Under a robot's base is an opening of Ø80 that has to be closed, and the closing piece also carries the arm's supply connector. Around the opening lies a round recess, Ø96.5 and 4 mm deep from the table's surface, with four M2.5 threads at 90° steps on a Ø88 circle. The connector weighs 35 g and stands inside, on the centre. It has two M2.5 threads 15 mm apart, on a line at 135° to the first recess thread. The button heads of all six screws are 1.4 mm high and must stay clear of the table. The piece is taken off by hand whenever the first joint's lead is unplugged. Yearly need: 2,000.

Nothing here needs a third dimension, so the cover is a flat disc cut by laser from 5052-H32 sheet, with no tool to pay for.

It is Ø96, which leaves 0.25 mm all round in the recess, so it drops in without prying. The sheet is 1.5 mm thick. With 1.4 mm heads under it, 4 − 1.5 − 1.4 = 1.1 mm remains to the table; a 3 mm sheet would make the heads touch. The load is only the connector and the pull of its wires.

All six holes are Ø2.9: four on the Ø88 circle for the base, and two 7.5 mm either side of the centre for the connector.

CAD program (CadQuery, mm):

```python
"""Foot cover."""

import cadquery as cq

CLEAR = {2.5: 2.9, 3: 3.4, 4: 4.5, 5: 5.5, 6: 6.6, 8: 9}

SMALL_M = 2.5
COVER_R = 48
COVER_T = 1.5
# Places spaced evenly on a circle: radius, first angle, sweep, count
COVER_RING = (44, 0, 360, 4)
BLOCK_RING = (7.5, 135, 360, 2)

cover = (
    cq.Workplane("XY")
    .circle(COVER_R)
    .extrude(COVER_T)
    .faces(">Z")
    .workplane(origin=(0, 0, COVER_T))
    .polarArray(*COVER_RING)
    .hole(CLEAR[SMALL_M])
    .faces(">Z")
    .workplane(origin=(0, 0, COVER_T))
    .polarArray(*BLOCK_RING)
    .hole(CLEAR[SMALL_M])
)

result = cover
```
